Three live jaws leave a 600 V plug-in unit through a steel shroud. An insulating block must guide them there; 1,500 are needed a year.

Zero is the shroud's centre at the case's rear face; x is right, seen from the busway, and z is up.

- Jaws: 32 mm wide, 13.4 mm thick, at x/z 29/27, −29/7 and 29/−13. Each must float 1.3 mm up and down to follow its bus bar.
- Shroud: 146.2 × 118.2 mm inside. Screws 6.3 × 16 mm enter through its 1.9 mm sides, 51 mm out, at z ±18.
- Caps, 44 × 38 mm, surround the jaws from 42 mm outward. An earth spring's tail butts on the block there.
- Insulation: 50.8 mm over surfaces between jaws, 12.7 mm of air from live to earthed metal, 2,200 V test.
- Jaw bolts are tightened to 5 N m.

The jaws lie too close for a flat plate: between the slots of the two right-hand jaws only 24 mm of surface remains, and 50.8 mm is asked. Grooves 16 mm deep in the outer face lengthen the path to 24 + 2 × 16 = 56 mm. The same grooves appear as hollow ribs on the inner face, which lengthen the path there too and have walls of about 4 mm.

This shape suits compression-moulded BMC, a glass-filled polyester that insulates and stays stiff when warm. All faces along the pull have draft.

- **Slots:** 32.6 × 16 mm, which leaves 0.3 mm at each side and 1.3 mm above and below a jaw.
- **Body:** 145.2 × 117.2 × 24 mm, with an 8 mm web. This leaves 0.5 mm to the shroud all round, and the lugs keep to the same width. A block 146.1 mm wide has only 0.05 mm at each side, less than a coat of paint takes and far less than bent and welded sheet can hold, so it jams.
- **Lugs:** four, reaching 18 mm outward beside the caps. Their 5.5 mm pilot holes are blind. A screw's tip ends 59 mm from the centre and the nearest jaw at 45 mm, so 14 mm remain.

CAD program (build123d, mm):

```python
"""Jaw block. Hollow ribs between the jaws give 50.8 of creepage over both faces; the slots let the jaws float to their bars.
Zero lies on the block's outer face, 42 outward of the brief's zero; y points into the case."""

from build123d import *

RIGHT = Vector(1, 0, 0)
HEAVY = 1.9
STRIP = 3.42
BAR = 6.35
DRAFT = 1
PLAY = 0.3
RAIL_PLAY = 1
BLOCK_PLAY = 0.5  # all round, for the paint, bends and welds of the shroud
SHROUD_W = 150
SHROUD_H = 122
SHROUD_R = 8
JAWS = [(29, 27), (-29, 7), (29, -13)]  # phases A, B, C from the middle of the shroud
JAW_W = 32
SOLDER = 0.1
JAW_HALF = BAR / 2 + SOLDER + STRIP
BLOCK_Y, BLOCK_DEPTH, BLOCK_WEB, BLOCK_RIM, BLOCK_GROOVE, BLOCK_GROOVE_W = -42, 24, 8, 6, 16, 4
BLOCK_LUG, BLOCK_SCREW_ZS, BLOCK_PILOT, BLOCK_PILOT_L = Vector(20, 18, 14), (-18, 18), 5.5, 16
BASE_WALL = 4


def shifted(points, *origins):
    return [Vector(origin) + Vector(point) for origin in origins for point in points]


def facing(way, points):
    """Places whose z axis points that way."""
    return [Plane(Vector(point), z_dir=way).location for point in points]


BLOCK_SCREWS = [(side * SHROUD_W / 2, BLOCK_Y - BLOCK_LUG.Y / 2, z) for side in (-1, 1) for z in BLOCK_SCREW_ZS]


def holes(way, d, points, reach=8):
    """Round holes in the piece being built, to both sides of each point."""
    with Locations(*facing(way, points)):
        Cylinder(d / 2, 2 * reach, mode=Mode.SUBTRACT)


drilled = True

width, height = SHROUD_W - 2 * HEAVY - 2 * BLOCK_PLAY, SHROUD_H - 2 * HEAVY - 2 * BLOCK_PLAY

def tee(wide, mode=Mode.ADD):
    Rectangle(wide, SHROUD_H, mode=mode)
    with Locations((SHROUD_W / 4, JAWS[1][1])):
        Rectangle(SHROUD_W / 2, wide, mode=mode)

with BuildPart() as jaw_block:
    with BuildSketch(Plane.XZ):
        RectangleRounded(width, height, SHROUD_R - 1)
    extrude(amount=-BLOCK_DEPTH, taper=DRAFT / 2)
    with BuildSketch(Plane.XZ), Locations(*[(side * (width - BLOCK_LUG.X) / 2, z) for side in (-1, 1) for z in BLOCK_SCREW_ZS]):
        Rectangle(BLOCK_LUG.X, BLOCK_LUG.Z)
    extrude(amount=BLOCK_LUG.Y, taper=DRAFT / 2)
    with BuildSketch(Plane.XZ.offset(-BLOCK_WEB)) as pockets:  # cored from inside the case
        Rectangle(width - 2 * BLOCK_RIM, height - 2 * BLOCK_RIM)
        tee(BLOCK_GROOVE_W + 2 * BASE_WALL, Mode.SUBTRACT)
        fillet(pockets.vertices(), 3)
    extrude(amount=-BLOCK_DEPTH, taper=-DRAFT, mode=Mode.SUBTRACT)
    with BuildSketch(Plane.XZ):
        tee(BLOCK_GROOVE_W)
        Rectangle(width - 2 * BASE_WALL, height - 2 * BASE_WALL, mode=Mode.INTERSECT)
    extrude(amount=-BLOCK_GROOVE, taper=DRAFT, mode=Mode.SUBTRACT)
    with BuildSketch(Plane.XZ), Locations(*JAWS):
        Rectangle(JAW_W + 2 * PLAY, 2 * (JAW_HALF + RAIL_PLAY + PLAY))
    extrude(amount=-BLOCK_DEPTH, taper=-DRAFT, mode=Mode.SUBTRACT)
    if drilled:
        holes(RIGHT, BLOCK_PILOT, shifted(BLOCK_SCREWS, (0, -BLOCK_Y, 0)), reach=BLOCK_PILOT_L + 0.5)

result = jaw_block.part
```
